- The bar by which a therapist steers and steadies a walking exoskeleton from behind.
- Datum: the inner end of the bracket's bore. The bore runs outward, is 29 mm long and takes a round bar of 22 mm.
- Just outside the bracket, from 29 to 34 mm, a 5 mm plate is welded round the bar. It stops the bar from turning.
- The hand's grip stands upright, with its axis 100 mm outward.
- A foam sleeve, bore 22 mm, covers the bar from 50 mm outward, round the corner, and up to 188 mm above the bore's axis.
- Above that, a clamped end piece with a 22.2 mm socket, 34.5 mm deep, needs a cross screw M4, fore and aft, 200 mm up.
- Load: 200 N in any direction, up to 249 mm above the bore's axis.
- 100 a year.

The highest load acts 249 mm above the weld and 66 mm outward of it. In the worst direction 200 N so has a lever of 258 mm, which makes 51.5 N m at the bracket. A tube of 22 × 2 mm has a section modulus of 577 mm³, so it sees 89 MPa. Aged 6061 carries that easily. Beside the weld, where heat softens it to a yield of roughly 110 MPa, the margin is thin but still there.

One bent tube does the job of two bars and a corner joint, and lets the foam sleeve slide on round the corner. The bend has a 50 mm centreline radius. Its outer side stretches by about 11/50 = 22%, too much for hardened 6061, so the tube is bent soft, then solution-treated, quenched and aged to T6. Ageing alone would leave it soft, and too weak at the bracket.

The bend starts 50 mm out, which leaves 16 mm of straight tube beside the welded plate. The upright ends 222 mm above the bore's axis and fills the end piece's socket. One 4.5 mm hole through both walls takes the cross screw, near the top, where bending is small.

CAD program (CadQuery, mm):

```python
"""Handle tube. x runs outward, y up the grip. The inner end of the bracket's bore lies at x = 81, its axis at y = z = 0; HANDLE_Y and TIP_BOLT_Y are heights on a scale that has this axis at 190."""

import cadquery as cq

RIB_X = 76
RIB_W = 10
HANDLE_X = 181
HANDLE_Y = (190, 412)
HANDLE_R = 50
TUBE_D = 22
TUBE_WALL = 2
TIP_BOLT_Y = 390
YOKE_X = (RIB_X + RIB_W / 2, 110)
CLEAR = {2: 2.4, 3: 3.4, 4: 4.5, 5: 5.5, 6: 6.6}


def handle_sweep(inner, outer, start, top):
    """A tube that runs outward along x from start, and bends up along y."""
    path = (
        cq.Workplane("XY")
        .moveTo(start, 0)
        .lineTo(HANDLE_X - HANDLE_R, 0)
        .tangentArcPoint((HANDLE_X, HANDLE_R), relative=False)
        .lineTo(HANDLE_X, top - HANDLE_Y[0])
    )
    return (
        cq.Workplane("YZ", origin=(start, 0, 0))
        .circle(outer / 2)
        .circle(inner / 2)
        .sweep(path)
    )


tip_bolt_hole = (
    cq.Workplane("XY", origin=(HANDLE_X, TIP_BOLT_Y - HANDLE_Y[0], 0))
    .circle(CLEAR[4] / 2)
    .extrude(TUBE_D, both=True)
)

result = handle_sweep(TUBE_D - 2 * TUBE_WALL, TUBE_D, YOKE_X[0], HANDLE_Y[1]).cut(tip_bolt_hole)
```
